Design the upright shaft that lets a user turn the central adjusting pinion of a bench mill. Heights are from the pinion's top face.

The pinion has a 12 mm bore with a lead-in opening to 14 mm at the top, is 25.5 mm long and takes a 4 × 4 × 16 key. It rests on an iron bridge, bored 12 mm, whose underside is at −44.5. The shaft turns in that bore and must not lift out in use, yet it has to come out together with the pinion when the rolls are set parallel. A standard 9 mm retaining clip is available.

At the top goes a 13 mm round cross-bar, 175 mm long, gripped firmly. Its middle 20 mm is knurled to 13.09 mm for a press fit. Caps 78 mm to each side rise to 23, and the user's fingers need room above them. Hand torque reaches 16 N m. Quantity 1,500 a year.

Fingers decide the height. With the cross-bar's centre at 71 mm, its underside passes 41.5 mm above the caps.

The shaft is turned from free-cutting 11SMnPb30 and blackened, as the torque is small: 16 N m on the 9.5 mm core beside the keyseat gives about 95 MPa in shear. The head is 26 mm across, which leaves 6.5 mm of steel on each side of the bar's 13 mm press-fit hole. The body tapers from 25 mm at the foot to 17.5 mm at the neck.

A 25 mm shoulder sits on the pinion and covers its lead-in. Below it, 18 mm is turned to 12.03 mm for a press fit, so pinion and stem lift out as one. The rest is 11.95 mm, which slides through the pinion and turns in the bridge. A 9 mm groove holds the clip just under the bridge.

The part in FreeCAD (millimetres):

```python
"""Stem. z = 0 is the shoulder on the pinion, which is pressed on and so lifts out with it."""

import FreeCAD as App
import Part
from FreeCAD import Vector

RUN = 0.05
PRESS = 0.03
EDGE = 0.5
TOP_SEAT_D = 12
KEYS = {28: (8, 7, 4, 3.3), 25: (8, 7, 4, 3.3), 22: (6, 6, 3.5, 2.8), 12: (4, 4, 2.5, 1.8)}  # DIN 6885 by seat: width, height, depths in shaft and hub
TOP_KEY_L = 16
GEAR_Z = 252
GEAR_T = 12
PINION_FACE = 18
STEM_KEY_END = -4
GEAR_TOP = GEAR_Z + GEAR_T
STEM_D, STEM_NECK_D, STEM_HEAD_D = 25, 17.5, 26
STEM_FOOT_H, STEM_NECK_H, STEM_HEAD_H, STEM_H = 7, 53, 59, 81
CLIP_Z, CLIP_GROOVE_D, CLIP_T, PIVOT_L = 217, 9, 1.1, 50  # DIN 6799 clip under the bridge
BAR_D = 13
BAR_H = 71


def keyseat(seat_d, length, end):
    """The slot in a shaft; its round ends lie beyond the key, which so bears on its whole length."""
    width, height, sunk, _ = KEYS[seat_d]
    x, r = seat_d / 2 - sunk, width / 2
    low_left, low_right = Vector(x, -r, end - length), Vector(x, r, end - length)
    top_left, top_right = Vector(x, -r, end), Vector(x, r, end)
    outline = Part.Wire([
        Part.LineSegment(low_right, top_right).toShape(),
        Part.Arc(top_right, Vector(x, 0, end + r), top_left).toShape(),
        Part.LineSegment(top_left, low_left).toShape(),
        Part.Arc(low_left, Vector(x, 0, end - length - r), low_right).toShape(),
    ])
    return Part.Face(outline).extrude(Vector(height, 0, 0))


pivot, seat = (TOP_SEAT_D - RUN) / 2, (TOP_SEAT_D + PRESS) / 2
clip = CLIP_Z - GEAR_TOP
profile = [
    (0, -PIVOT_L),
    (pivot - EDGE, -PIVOT_L),
    (pivot, -PIVOT_L + EDGE),
    (pivot, clip),
    (CLIP_GROOVE_D / 2, clip),
    (CLIP_GROOVE_D / 2, clip + CLIP_T + 0.05),
    (pivot, clip + CLIP_T + 0.05),
    (pivot, -PINION_FACE - 1),
    (seat, -PINION_FACE),
    (seat, 0),
    (STEM_D / 2, 0),
    (STEM_D / 2, STEM_FOOT_H),
    (STEM_NECK_D / 2, STEM_NECK_H),
    (STEM_HEAD_D / 2, STEM_HEAD_H),
    (STEM_HEAD_D / 2, STEM_H - 1),
    (STEM_HEAD_D / 2 - 1, STEM_H),
    (0, STEM_H),
]
outline = Part.makePolygon([Vector(r, 0, z) for r, z in profile + profile[:1]])
stem = Part.Face(outline).revolve(Vector(0, 0, 0), Vector(0, 0, 1), 360)
bar_hole = Part.makeCylinder(BAR_D / 2, 2 * STEM_HEAD_D, Vector(-STEM_HEAD_D, 0, BAR_H), Vector(1, 0, 0))
stem = stem.cut(bar_hole).cut(keyseat(TOP_SEAT_D, TOP_KEY_L, STEM_KEY_END))

result = stem
Part.show(result)
```
